Datum: mid-length of the beam's top centre line, x along it.
- Cross-beam of a bridge that carries a linear axis.
- Ends meet two posts, 80 mm square, whose inner faces are 1,520 mm apart. Four M8 screws come through each post, 20 and 60 mm below the top and 20 mm to either side of the centre line.
- On top: the axis, on a flat plate held by M6 screws at x ±240 and ±720, 20 mm to either side of the centre line.
- On the rear face: a cable tray on three M6 screws at x -60, 320 and 700, 20 mm down, and cables tied 60 mm down.
- Load: 400 N travelling along it. Sag at most 0.5 mm.
- Later cables and sensors must be easy to add.
- 20 a year.

Every fixing here lies on a 20 and 60 mm pattern, which is what a slotted 80 x 80 profile of the 40 mm series offers. I saw it to 1,520 mm and tap the four cores at each end M8, 20 mm deep. That is all the machining there is.

The slots take the M6 nuts for axis and tray at any x, and clips for the cables. Something added later needs no drilling.

The section has about 1.44 million mm⁴. With 400 N at mid-span and the ends taken as free to turn, it sags 400 x 1520³ / (48 x 70,000 x 1.44 million) = 0.3 mm, inside the limit.

A steel tube of this size would be stiffer, but would need welded ends and a milled top to give the axis a flat seat. Both saw cuts must be square, because they set the posts upright.

The model, in build123d:

```python
"""Rear beam. The origin is the middle of the beam, 40 mm below the brief's datum; z runs along the beam, as the brief's x does, and -x points up."""

from build123d import *

UP = (0, 0, 0)
OVER = (0, 180, 0)


def pm(half, middle=0):
    return (middle - half, middle + half)


def row(pitch, count, middle=0):
    return tuple(middle + pitch * (k - (count - 1) / 2) for k in range(count))


def spots(points, z, way=UP):
    return [Location((x, y, z), way) for x, y in points]


def both(points, z):
    return spots(points, z) + spots(points, -z, OVER)


CORE = {3: 2.5, 4: 3.3, 5: 4.2, 6: 5, 8: 6.8, 10: 8.5, 12: 10.2, 16: 14}
POST = 80
POST_X = 800
SLOT_PITCH, SLOT_LIP, SLOT_DEPTH = 40, 4.3, 12.3  # 40 series profile, slot 8
CORES = pm(SLOT_PITCH / 2)
BEAM_L = 2 * POST_X - POST
CORE_THREAD = 20
IN_FACE = (Align.CENTER, Align.CENTER, Align.MAX)
CUT = Mode.SUBTRACT


def drill(places, d, depth):
    with Locations(*places):
        Cylinder(d / 2, depth, align=IN_FACE, mode=CUT)


def outline(points, r=0):
    with BuildSketch(mode=Mode.PRIVATE) as shape:
        area = sum(a[0] * b[1] - a[1] * b[0] for a, b in zip(points, points[1:] + points[:1]))
        Polygon(*(points if area > 0 else points[::-1]), align=None)
        if r:
            fillet(shape.vertices(), r)
    return shape.sketch


def oblong(xs, ys, r=0):
    return outline([(xs[0], ys[0]), (xs[1], ys[0]), (xs[1], ys[1]), (xs[0], ys[1])], r)


def mirrored(half):
    return half + [(-x, y) for x, y in reversed(half)]


def profile_section(w, h):
    """40 series slotted profile: a slot on each face of every cell, a core in every cell."""
    slot = outline(mirrored([(4.1, 1), (4.1, -SLOT_LIP), (10, -SLOT_LIP), (10, -7), (4.7, -SLOT_DEPTH)]))
    xs, ys = row(SLOT_PITCH, w // SLOT_PITCH), row(SLOT_PITCH, h // SLOT_PITCH)
    arm = [(14.3, -14.3), (15.3, -12.3), (24.7, -12.3), (31, -7.5), (37.5, -7.5), (37.5, 7.5), (31, 7.5), (24.7, 12.3), (15.3, 12.3)]
    if w == h:
        voids = [oblong(pm(12.3), pm(12.3), 2)] + [Rot(0, 0, 90 * k) * outline(arm[1:]) for k in range(4)]
    else:
        voids = [outline(mirrored([(x - SLOT_PITCH / 2, y) for x, y in arm[2:-1]]))]
    voids += [oblong(pm(3.2, x), pm(3.2, y), 1) for x in pm(w / 2 - 5) for y in pm(h / 2 - 5)]
    slots = [Location((x, side * h / 2), 90 - 90 * side) * slot for x in xs for side in (1, -1)]
    slots += [Location((side * w / 2, y), -90 * side) * slot for y in ys for side in (1, -1)]
    with BuildSketch(mode=Mode.PRIVATE) as section:
        RectangleRounded(w, h, 2)
        add(slots + voids, mode=CUT)
        with Locations(*[(x, y) for x in xs for y in ys]):
            Circle(CORE[8] / 2, mode=CUT)
    return section.sketch


with BuildPart() as beam:
    extrude(profile_section(POST, POST), BEAM_L / 2, both=True)
    drill(both([(x, y) for x in CORES for y in CORES], BEAM_L / 2), 8, CORE_THREAD)

result = beam.part
```
